- Keeps a small camera drone straight and carries its video transmitter high up. It has no moving part.
- Datum: x forward from the wing's leading edge, z up from the chin.
- Tail fairing: top at z = 123, with a pocket 100 mm long (x = -745 to -845) and 12 mm wide, down to z = 97. Glued.
- Transmitter: 32 x 32 mm and 22 mm thick, centred at (-878, 292), from 6 mm left to 16 mm right of the fin's mid-plane. Its bracket is glued to the left face, ahead of and below it.
- Video lead: runs in a tube 8 mm outside and 167 mm long, from the pocket at (-812, 99) up towards (-872, 274), fitted from the left.
- Side load: about 8 N at 28 m/s, some 80 mm above the fairing.
- Room: up to z = 340.
- 2,000 a year.

The weakest place is where the fin enters its pocket. There 8 N × 80 mm = 640 N mm bends a tongue 100 mm long and 12 mm thick, less the tube's groove. With a modulus of about 2,200 mm³ that is 0.3 MPa, which I expect bead foam to carry; a side-load test should confirm it.

The fin is therefore a 12 mm slab with a tongue 24 mm deep. A constant thickness also gives the bracket a flat face to be glued to. The chord is 143 mm at the fairing, and the fin sweeps back to put area and transmitter further aft. It ends at z = 309.

At the upper rear, a step at x = -860 and z = 274 leaves the transmitter's place free, with 2 mm of clearance on both sides of the corner. The leading edge is bevelled over 26 mm on both sides, down to 3.5 mm.

A slanting groove, 8.1 mm wide and open to the left, takes the tube sideways. The mould can form it as it parts.

The model, in OpenSCAD:

```openscad
// Fin.

$fn = 96;

SIDES = [-1, 1];  // right, left
EDGE = 3.5;  // the leading edge is as thin as beads will fill
SEAM_WIDE = 1.5;
SEAM_DEEP = 0.6;
FIN_THICK = 12;
FIN_ROOT = 123;
FIN_BEVEL = 26;
FIN_FRONT = [[-726, FIN_ROOT], [-826, 293]];
FIN_CROWN = [[-841, 305], [-860, 309]];
FIN_REAR = [[-869, FIN_ROOT], [-904, 274]];
FIN_TONGUE = [-745, -845];
FIN_FOOT = 99;
FIN_TUBE = [[-812, FIN_FOOT], [-872, 274]];
FIN_TUBE_Y = 2;
FIN_TUBE_D = 8;
FIN_SEAMS = [130, 136];
FIN_SEAM_SPAN = [-850, -778];

half = FIN_THICK / 2;
notch = [FIN_CROWN[1][0], FIN_REAR[1][1]];

// Centre of the circle through three points
function centre(a, b, c) =
    let (u = a - c, v = b - c, d = 2 * (u[0] * v[1] - u[1] * v[0]))
    c + [v[1] * (u * u) - u[1] * (v * v), u[0] * (v * v) - v[0] * (u * u)] / d;

// Points of the arc from a through b to c, counterclockwise
function arc(a, b, c, steps = 32) =
    let (
        m = centre(a, b, c),
        r = norm(a - m),
        from = atan2(a[1] - m[1], a[0] - m[0]),
        to = atan2(c[1] - m[1], c[0] - m[0])
    )
    [for (i = [0:steps]) let (t = from + (to - from) * i / steps) m + r * [cos(t), sin(t)]];

module block(x0, x1, y0, y1, z0, z1) {
    translate([x0, y0, z0]) cube([x1 - x0, y1 - y0, z1 - z0]);
}

// Open to the left, for the tube that carries the video lead
module fin_groove() {
    way = FIN_TUBE[1] - FIN_TUBE[0];
    translate([FIN_TUBE[0][0], FIN_TUBE_Y, FIN_TUBE[0][1]])
        rotate([0, atan2(way[0], way[1]), 0])
            hull()
                for (y = [0, half])
                    translate([0, y, -5])
                        cylinder(d = FIN_TUBE_D + 0.1, h = norm(way) + 10);
}

// the leading edge is bevelled on both sides, up to the crown
module fin_bevels() {
    down = FIN_FRONT[0] - FIN_FRONT[1];
    translate([FIN_FRONT[1][0], 0, FIN_FRONT[1][1]])
        rotate([0, atan2(down[0], down[1]), 0])
            linear_extrude(height = 230)
                for (side = SIDES)
                    polygon([
                        [0, side * EDGE / 2],
                        [-1, side * EDGE / 2],
                        [-1, side * (half + 1)],
                        [FIN_BEVEL, side * (half + 1)],
                        [FIN_BEVEL, side * half]
                    ]);
}

module fin() {
    difference() {
        rotate([90, 0, 0])
            linear_extrude(height = FIN_THICK, center = true)
                polygon(concat(
                    arc(FIN_FRONT[1], FIN_CROWN[0], FIN_CROWN[1]),
                    [
                        notch,
                        FIN_REAR[1],
                        FIN_REAR[0],
                        [FIN_TONGUE[1], FIN_ROOT],
                        [FIN_TONGUE[1], FIN_FOOT],
                        [FIN_TONGUE[0], FIN_FOOT],
                        [FIN_TONGUE[0], FIN_ROOT],
                        FIN_FRONT[0]
                    ]
                ));
        fin_bevels();
        fin_groove();
        for (z = FIN_SEAMS)
            block(FIN_SEAM_SPAN[0], FIN_SEAM_SPAN[1],
                  -half - 1, SEAM_DEEP - half,
                  z - SEAM_WIDE / 2, z + SEAM_WIDE / 2);
    }
}

fin();
```
